Each gripper must show its type and number for years in a machine tool, where coolant, chips and wiping cloths reach its front. The marking goes into a flat recess in the anodised aluminium body, 43.5 mm long and 11 mm high with fully round ends, 0.8 mm deep; it carries no load, must not stand out of the recess, and is needed 600 times a year.

The recess protects the marking, provided that the label stays well below the rim and no edge can be caught. PET foil stands coolant and takes print, and a steel-rule die blanks it in one stroke.

At 0.25 mm thick it lies 0.55 mm under the body's face. The outline follows the recess with 0.2 mm of gap all round, so it is 43.1 x 10.6 mm with round ends. The gap lets it be laid in by hand without an edge riding up the wall.

It is glued over its whole back. The round ends leave no corners from which it could start to peel.

The model, in CadQuery:

```python
"""Label."""

import cadquery as cq

RECESS_L = 43.5
RECESS_W = 11
LABEL_T, LABEL_GAP = 0.25, 0.2

label = (
    cq.Workplane("XY")
    .slot2D(RECESS_L - 2 * LABEL_GAP, RECESS_W - 2 * LABEL_GAP)
    .extrude(LABEL_T)
)

result = label
```
